Four identical walls a machine, two per press, carry the box round each press head. One drawing must serve left and right. Datum: the outer face at its rear edge, at mid-height; x is inward, y forward.

- Rear: a 10 mm upright plate with 4.5 mm holes at x = 4, 9 mm above and below the datum, for M4 x 20 screws from behind.
- Above and below: a roof and a floor, 54 mm apart, with M3 screws at x = 4, y = 18 and 82. They enter the wall by up to 8 mm.
- Front: a 3 mm panel whose outer face is at y = 100, with M3 x 10 screws at x = 18, 20 mm above and below.
- Moving parts come to x = 10 between y = 4 and 28, and to x = 23 up to y = 84.
- The roof's stops lift each wall with 31 N at y = 76.

240 a year.

The moving head leaves 10 mm, so the wall is 8 mm thick and passes it with 2 mm to spare. That still gives the M4 threads in its rear edge 2 mm of metal on each side.

The wall is 54 mm high and 97 mm long, so the 3 mm panel ends at y = 100. The panel's screws lie at x = 18, outside the wall's thickness. An 8 mm return, 23 mm wide, turns inward at the front to hold them, and it begins 5 mm beyond the moving parts.

A lift of 31 N at 76 mm makes 2.4 N·m, which pulls the lower M4 screw with about 50 N.

All threads are symmetrical about mid-height, so turning the part over makes the opposite hand. I mill it from 6061, lying flat with the return upward, and anodise it black. M3 threads in top and bottom are 9 mm deep.

CAD program (OpenSCAD, mm):

```openscad
// Bridge side. From the middle of its outer face's rear edge, with y toward the rear, so the front lies at -y; the return there carries the fascia.

$fn = 96;
eps = 0.01;

SIDES = [-1, 1];
PITCH = [[3, 0.5], [4, 0.7]];
CORE = [[3, 2.5], [4, 3.3]];
BRIDGE_D = 100;
BRIDGE_SIDE_H = 54;
BRIDGE_T = 8;
BRIDGE_SCREWS = [-18, -82];  // y
BRIDGE_BACK_SCREW = 9;
BRIDGE_RETURN = 23;
FASCIA_T = 3;
FASCIA_SCREW_IN = 18;
FASCIA_SCREW_Z = 20;

front = FASCIA_T - BRIDGE_D;
half = BRIDGE_SIDE_H / 2;

// A hole down from the origin.
module drilled(d, depth) {
    translate([0, 0, -depth]) cylinder(d = d, h = depth + eps);
}

// A thread right through, or into a passage.
module threaded(m, depth) {
    drilled(m, depth + eps);
}

// A blind thread, drilled so many pitches deeper.
module tapped(m, depth, pitches = 2) {
    drilled(m, depth);
    drilled(lookup(m, CORE), depth + pitches * lookup(m, PITCH));
}

difference() {
    translate([0, 0, -half])
        linear_extrude(BRIDGE_SIDE_H)
            polygon([
                [0, front],
                [BRIDGE_RETURN, front],
                [BRIDGE_RETURN, front + BRIDGE_T],
                [BRIDGE_T, front + BRIDGE_T],
                [BRIDGE_T, 0],
                [0, 0]
            ]);

    for (y = BRIDGE_SCREWS, turn = [0, 180])
        translate([BRIDGE_T / 2, y, turn == 0 ? half : -half])
            rotate([turn, 0, 0])
                tapped(3, 9);

    for (s = SIDES) {
        translate([BRIDGE_T / 2, 0, s * BRIDGE_BACK_SCREW])
            rotate([-90, 0, 0])
                tapped(4, 11);
        translate([FASCIA_SCREW_IN, front, s * FASCIA_SCREW_Z])
            rotate([90, 0, 0])
                threaded(3, BRIDGE_T);
    }
}
```
